The front cover of a hospital robot is pushed on horizontally from ahead and screwed only near its top, so its lower end needs this part to centre it and keep it from lifting. The cover is 4 mm ASA with its inside about 292 mm ahead of the robot's centre; the 6 mm base plate has its underside 100 mm above the floor and its front edge at 276 mm, with a half-round notch of 19 mm diameter centred on that edge at the middle. Casters sweep the space beyond 100 mm to each side, the robot may drive the cover against an obstacle with 200 N, and 25 are made a year.

With the cover sliding in blind, the lug has to find the plate by itself. It is a block that passes under the plate's edge, with a round pilot on top that enters the notch.

The block is 80 mm wide and 18 mm deep, and starts 258 mm ahead of centre, so 18 mm of it lies under the plate. Its top is 1.5 mm below the plate, and a 4 mm chamfer on the upper leading edge presses it down and under if it comes in too high. The pilot is 16 mm across in the 19 mm notch, again 1.5 mm of play all round. That takes up the tolerance of a formed cover.

If the cover is pushed in, the pilot bears on the notch: 200 N over its 201 mm² is 1 MPa of shear.

I print it in ASA, which bonds to the cover. The front face follows the cover's inside with 0.15 mm for adhesive, over roughly 80 × 18 mm, and no screw shows outside.

The part in FreeCAD (millimetres):

```python
"""Front lug."""

import math
import FreeCAD as App
import Part
from FreeCAD import Vector

BODY_WALL = 4
LEDGE_Z = 359
EDGE_R = 6
LEVELS = [10, 60, 110, 160, 210, 260, 306, LEDGE_Z - EDGE_R, 390]
OVAL_ROWS = [(a, b, 2.45, b, 2.45) for a, b in [(238, 300), (233, 297), (228, 294), (222, 291), (216, 288), (209, 285), (202, 282), (194, 279), (187, 276)]]
HIP_ROWS = [(a, b, n, b, n) for a, b, n in [(253, 243, 5.0), (251, 241, 5.0), (249, 239, 5.0), (246, 237, 4.9), (239, 233, 4.6), (222, 227, 3.9), (198, 216, 3.25), (173, 206, 2.65)]]
BLEND = 12
GLUE_LINE = 0.15
BASE_Z, BASE_T = 100, 6
TONGUE_Y = 276
LUG_W, LUG_T, LUG_Y, LUG_PLAY, LUG_LEAD_IN, LUG_PILOT = 80, 18, 258, 1.5, 4, 16


def oval(row, t):
    """The radius of a plan outline at the angle t."""
    half_length, fullness = row[1:3] if math.sin(t) < 0 else row[3:5]
    return (abs(math.cos(t) / row[0]) ** fullness + abs(math.sin(t) / half_length) ** fullness) ** (-1 / fullness)


def blended(p, q):
    """The larger of two radii, with a soft change from one to the other."""
    return (p + q + math.hypot(p - q, BLEND)) / 2


def rings(levels, radius, inset=0, start=90, count=64):
    """A closed spline at each level, from the angle start. With inset they lie one wall inside."""
    wires, angles = [], [2 * math.pi * (i / count + start / 360) for i in range(count)]
    for k, z in enumerate(levels):
        lo, hi = max(k - 1, 0), min(k + 1, len(levels) - 1)
        sway = [math.hypot(1, (radius(k, t + 0.01) - radius(k, t - 0.01)) / 0.02 / radius(k, t)) for t in angles]
        lean = [(radius(lo, t) - radius(hi, t)) / (levels[hi] - levels[lo]) for t in angles]
        radii = [radius(k, t) - inset * math.hypot(s, m) for t, s, m in zip(angles, sway, lean)]
        points = [Vector(r * math.cos(t), r * math.sin(t), z) for r, t in zip(radii, angles)]
        curve = Part.BSplineCurve()
        curve.interpolate(Points=points, PeriodicFlag=True, Parameters=[float(i) for i in range(count + 1)])
        wires.append(Part.Wire([curve.toShape()]))
    return wires


def body_form(inset=0):
    """The body up to its rounded edge, as a solid."""
    wall = rings(LEVELS[:-1], lambda k, t: blended(oval(OVAL_ROWS[k], t), oval(HIP_ROWS[k], t)), inset, start=180)
    return Part.makeLoft(wall, True, False, False, 8)


end = -1

top = BASE_Z - LUG_PLAY
lug = Part.makeBox(LUG_W, 60, LUG_T, Vector(-LUG_W / 2, end * (LUG_Y + 30) - 30, top - LUG_T))
inner_edge = Vector(0, end * LUG_Y, top)
lug = lug.makeChamfer(LUG_LEAD_IN, [e for e in lug.Edges if e.CenterOfMass.distanceToPoint(inner_edge) < 0.01])
lug = lug.fuse(Part.makeCylinder(LUG_PILOT / 2, BASE_T, Vector(0, end * TONGUE_Y, top)))
lug = lug.common(body_form(BODY_WALL + GLUE_LINE))

result = lug
Part.show(result)
```
